Needed: 120 a year of the fixed bearing point for a sprung wheel arm, two in each 31 kg robot.

The arm is a folded channel, open at the top, that swings 6 degrees up and down about a cross axis. The part hangs from a flat chassis plate inside that channel.

- The axis lies 20 mm below the plate.
- The channel's cheeks stand 50 mm apart inside. A 1 mm friction washer, 16 mm across, goes between the part and the outer cheek.
- From each side a shoulder screw with an M6 thread enters on the axis and carries one cheek. Its thread is 11 mm long.
- The channel's floor passes 12 mm below the axis.
- Two M5 screws come down through the plate, 15 mm to each side of the middle, along the axis.
- Worst load: the whole robot, 307 N, on one wheel 112 mm behind the axis, with the arm against its stop 33 mm behind it. This pulls the axis down with 307 x 79 / 33 = 735 N. The wheel's middle runs 56 mm outside the channel's middle, so the load also tilts the arm sideways.

The part is a plain block, 48 mm along the axis, 24 mm deep and 28 mm high. Flat bar of 6061-T6, 25 x 30 mm, is sawn to length and milled to 24 x 28, which is no usual bar size. Its ends are faced because the shoulder screws seat on them. The 48 mm leave 1 mm to each cheek: the washer fills the outer gap, and the inner one stays free.

At 28 mm high the block ends 8 mm below the axis. The channel's floor is then 4 mm away, and loses little more than 1 mm of that at the block's edges when the arm swings 6 degrees.

The M6 threads are 13 mm deep for screws of 11 mm. The M5 threads from above are 9 mm deep, and their drilled holes end more than 6 mm above the M6 ones, so the bores never meet. Shared evenly, each M5 screw takes about 370 N of the worst pull. If the arm's stop takes none of the sideways tilt, one of the two screws, which stand 30 mm apart, gets 307 x 56 / 30 = 573 N more. Even these 940 N are light for an M5 thread in aluminium.

The part in FreeCAD (millimetres):

```python
"""Pivot block. It hangs under the chassis, between the cheeks of a swing arm."""

import FreeCAD as App
import Part
from FreeCAD import Vector

SIDES = (1, -1)
PITCH = {2: 0.4, 2.5: 0.45, 3: 0.5, 4: 0.7, 5: 0.8, 6: 1.0, 8: 1.25}
SHOULDER_SCREWS = {4: (3, 6, 7, 2.5), 8: (6, 11, 13, 5.5)}  # by the ground shank's diameter: thread, its length, head, its height


def tapped(d, depth):
    """A blind thread from z = 0 downward, with the drill's run-on."""
    core, floor = d - PITCH[d], -depth - 2 * PITCH[d]
    thread = Part.makeCylinder(d / 2, depth, Vector(0, 0, -depth))
    drill = Part.makeCylinder(core / 2, -floor, Vector(0, 0, floor))
    return thread.fuse(drill)


def facing(point, way):
    """A place whose z points that way."""
    return App.Placement(Vector(*point), App.Rotation(Vector(0, 0, 1), Vector(*way)))


CHASSIS_Z = 70
ARM_INSIDE = 50
PIN_Z = 50
PIVOT_SCREW = (8, 10)
FRICTION_WASHER = (8.2, 16, 1)
BLOCK_SIZE, BLOCK_SCREWS, BLOCK_THREAD, PIVOT_THREAD = (ARM_INSIDE - 2 * FRICTION_WASHER[2], 24, 28), [(s * 15, 0) for s in SIDES], 9, 13

length, width, height = BLOCK_SIZE
pivot = Part.makeBox(length, width, height, Vector(-length / 2, -width / 2, -height))
for x, y in BLOCK_SCREWS:
    pivot = pivot.cut(tapped(5, BLOCK_THREAD).translated(Vector(x, y, 0)))
for s in SIDES:
    hole = tapped(SHOULDER_SCREWS[PIVOT_SCREW[0]][0], PIVOT_THREAD)
    hole.Placement = facing((s * length / 2, 0, PIN_Z - CHASSIS_Z), (s, 0, 0))
    pivot = pivot.cut(hole)

result = pivot.removeSplitter()
Part.show(result)
```
